- This pin joins a 35 kN gas spring to the hollow lower arm of a robot. The spring's eye rocks on it through about 80°.
- All depths are from the arm's outer machined face, where the pin goes in and a cover plate keeps it there. The plate has a 12 mm hole in its middle for the grease gun.
- The arm has a 52 mm bore, about 19 mm deep, that opens into a cavity. Across the cavity, a boss face at 151 mm has a blind 25 mm hole, 33 mm deep.
- The eye fills the cavity from 22 to 148 mm. A 2.5 mm thrust washer, 36 × 49 mm, lies on each side and needs a face to run against.
- Two needle bearings without inner rings, for a 35 mm shaft, are centred at 36 and 134 mm. Lip seals stand outside them.
- The bearings are greased from the outer face through a flush M10 × 1 nipple.
- 500 a year.

The needles run directly on the pin, so its surface has to be a raceway. I turn it from 16MnCr5, case-harden it below the head and grind it.

It steps down from the entry side: a 51.97 mm head, a 34.97 mm track and a 24.97 mm tip. It therefore slides in from one side, and each fit begins only near its own bore. The head's inner shoulder, at 19 mm, is the outer washer's running face. With the boss at 151 mm, that leaves 132 mm for 131 mm of eye and washers.

Each bearing passes on 17.5 kN. The tip takes about 16.8 kN. On a plain tip that would be centred 15 mm beyond the step, and bending there would be 16,800 × 15/1,528 = 165 MPa, the highest nominal stress in the pin.

With a sharp inner corner at that step, a hardened pin would start to crack there, and no wheel can grind such a corner. So the tip has a half-round relief groove against the step, 1 mm deep with a 1 mm radius; any fillet that stands above the tip's surface would foul the edge of the 25 mm hole. The groove leaves 22.97 mm, and the tip bears only beyond it, centred 14.5 mm from the narrowest section. Bending there is 16,800 × 14.5/1,190 = 205 MPa, which is still the highest in the pin.

The track has the same groove against the head, where the wheel would meet another sharp corner. Bending there is only about 18,200 × 10/3,500 = 52 MPa. The groove is 2 mm wide, so the 2.5 mm washer can't drop into it, and it ends short of the seal.

A 9 mm bore leads from the sunk nipple seat to mid-span. A 4 mm cross hole lets the grease out there, between the two bearings.

The model, in FreeCAD:

```python
"""Upper pin."""

import FreeCAD as App
import Part
from FreeCAD import Vector

FIT = 0.03
LEAD = 0.6
RELIEF = 1  # radius and depth of the grooves in which a grinding wheel runs out


def relief_groove(d, z):
    """A half-round groove in a turned diameter, against the shoulder at z above it."""
    r = d / 2
    return Part.Arc(Vector(r, 0, z - 2 * RELIEF), Vector(r - RELIEF, 0, z - RELIEF), Vector(r, 0, z)).toShape()


def lines(points):
    return Part.makePolygon([Vector(r, 0, z) for r, z in points]).Edges


NEEDLES = (35, 45, 20)
UPPER_PIVOT = (60, 192)
SPRING_PLANE = 203
PIN = NEEDLES[0]
PIN_TIP = 25
NIPPLE_SUNK = 5
SPRING_HALF = 63
KEEPER_AT = Vector(288, *UPPER_PIVOT)
FORK, PIN_JOURNAL = [SPRING_PLANE + side * (SPRING_HALF + 3) - KEEPER_AT.x for side in (-1, 1)], 52  # the spring lies between a milled boss and the pin's head

tip_r = (PIN_TIP - FIT) / 2
pin_r = (PIN - FIT) / 2
journal_r = (PIN_JOURNAL - FIT) / 2


def greaseway(middle):
    """A pin's passage from the nipple in its head to the room between the needle bearings"""
    nipple_r, tap_r, drill_r = 18 / 2, 10 / 2, (10 - 1) / 2
    bottom = middle - 2
    return [
        (nipple_r, -0.2),
        (nipple_r, -NIPPLE_SUNK),
        (tap_r, -NIPPLE_SUNK - 0.6 * (nipple_r - tap_r)),
        (tap_r, -NIPPLE_SUNK - 11),
        (drill_r, -NIPPLE_SUNK - 11),
        (drill_r, bottom),
        (0, bottom - 0.6 * drill_r),
    ]


middle = SPRING_PLANE - KEEPER_AT.x

profile = lines([(0, -181), (tip_r - 1, -181), (tip_r, -180), (tip_r, FORK[0] - 2 * RELIEF)])
profile.append(relief_groove(PIN_TIP - FIT, FORK[0]))
profile += lines([(tip_r, FORK[0]), (pin_r - 1, FORK[0]), (pin_r, FORK[0] + 1), (pin_r, FORK[1] - 2 * RELIEF)])
profile.append(relief_groove(PIN - FIT, FORK[1]))
profile += lines([
    (pin_r, FORK[1]),
    (journal_r - LEAD, FORK[1]),
    (journal_r, FORK[1] + LEAD),
    (journal_r, -0.2 - 1),
    (journal_r - 1, -0.2),
    *greaseway(middle),
    (0, -181),
])
pin = Part.Face(Part.Wire(profile)).revolve(Vector(0, 0, 0), Vector(0, 0, 1), 360)

# cross hole from the side of the pin into the bore
start = PIN / 2 + 0.5
end = start - PIN / 2
section = Part.makePolygon([
    Vector(start, 0, middle),
    Vector(start, 4 / 2, middle),
    Vector(end, 4 / 2, middle),
    Vector(end, 0, middle),
    Vector(start, 0, middle),
])
cross_hole = Part.Face(section).revolve(Vector(0, 0, middle), Vector(1, 0, 0), 360)

result = pin.cut(cross_hole)
Part.show(result)
```
